Yearly need: 600. The piece carries a 100 W servo motor on an aluminium deck and slides to tension its belt.

The motor stands on it, shaft down, with the pulley below the deck in a slot 28 mm wide. Motor: 40 mm square, pilot Ø30 × 2.5, flange 5 mm thick, held by two M4 × 10 screws on Ø46 across a diagonal, put in from above.

From the motor's axis, with x along the slide, the deck has M4 threads at (-29, 0), (29, -14) and (29, 14). Seen from above, the motor's screws are at (16.3, -16.3) and (-16.3, 16.3). Under each the deck has a groove along the slide, 5 mm wide and 1 mm deep, so that a tip that stands a little proud of the plate does not rub. The slide needs ±4 mm. A bearing housing's flange, as high as the plate may be, has its nearest corner at x = -41, y = 13, and the plate must not touch it anywhere in its own travel.

The belt pulls 79 N at peak, 15 mm below the deck. Dry air, under a cover.

The load is small: 79 N on a 15 mm lever is 1.2 N m. Thread depth decides the rest. An M4 × 10 screw leaves 5 mm below the motor's flange, so the plate is 5 mm thick, and in steel those 5 mm make a sound M4 thread.

Everything else is outline. It is cut by laser from S235, and only the two threads are tapped afterwards.

The plate measures 78 × 42 mm. That leaves 2.7 mm between the motor's screw holes and the edge, and room for a slot at one end and two at the other. Each slot is 4.5 mm wide and gives ±4 mm. The bore is 30.3 mm, so the pilot drops in.

A square corner would run into the bearing housing when the plate slides back. The corners at that end are cut off by 13 mm, which leaves about 2 mm at the end of travel.

The model, in OpenSCAD:

```openscad
// Motor plate.

$fn = 96;

CLEAR_4 = 4.5;
MOTOR_100_PILOT = 30;
MOTOR_100_CIRCLE = 46;
PLATE_SIZE = [78, 42];
PLATE_T = 5;
PLATE_SLOTS = [[-29, 0], [29, -14], [29, 14]];
PLATE_NOSE = 13;
TENSION = 8;
eps = 0.01;

function polar(r, angle) = [r * cos(angle), r * sin(angle)];

function bolt_circle(d, count, start = 0) =
    [for (k = [0 : count - 1]) polar(d / 2, start + 360 * k / count)];

SMALL_MOTOR_SCREWS = bolt_circle(MOTOR_100_CIRCLE, 2, -45);

module hole(d, z0, z1, at = [[0, 0]]) {
    for (p = at)
        translate([p[0], p[1], z0 - eps])
            cylinder(d = d, h = z1 - z0 + 2 * eps);
}

module slot(length, d) {
    hull()
        for (x = [-length / 2, length / 2])
            translate([x, 0]) circle(d = d);
}

module motor_plate_blank() {
    x = PLATE_SIZE[0] / 2;
    y = PLATE_SIZE[1] / 2;
    difference() {
        offset(r = 4) offset(delta = -4)
            polygon([
                [x, -y],
                [x, y],
                [-x + PLATE_NOSE, y],  // passes the flange of the bearing housing
                [-x, y - PLATE_NOSE],
                [-x, -y + PLATE_NOSE],
                [-x + PLATE_NOSE, -y]
            ]);
        circle(r = MOTOR_100_PILOT / 2 + 0.15);
        for (p = PLATE_SLOTS)
            translate(p) slot(TENSION, CLEAR_4);
    }
}

difference() {
    linear_extrude(PLATE_T) motor_plate_blank();
    hole(4, 0, PLATE_T, SMALL_MOTOR_SCREWS);
}
```
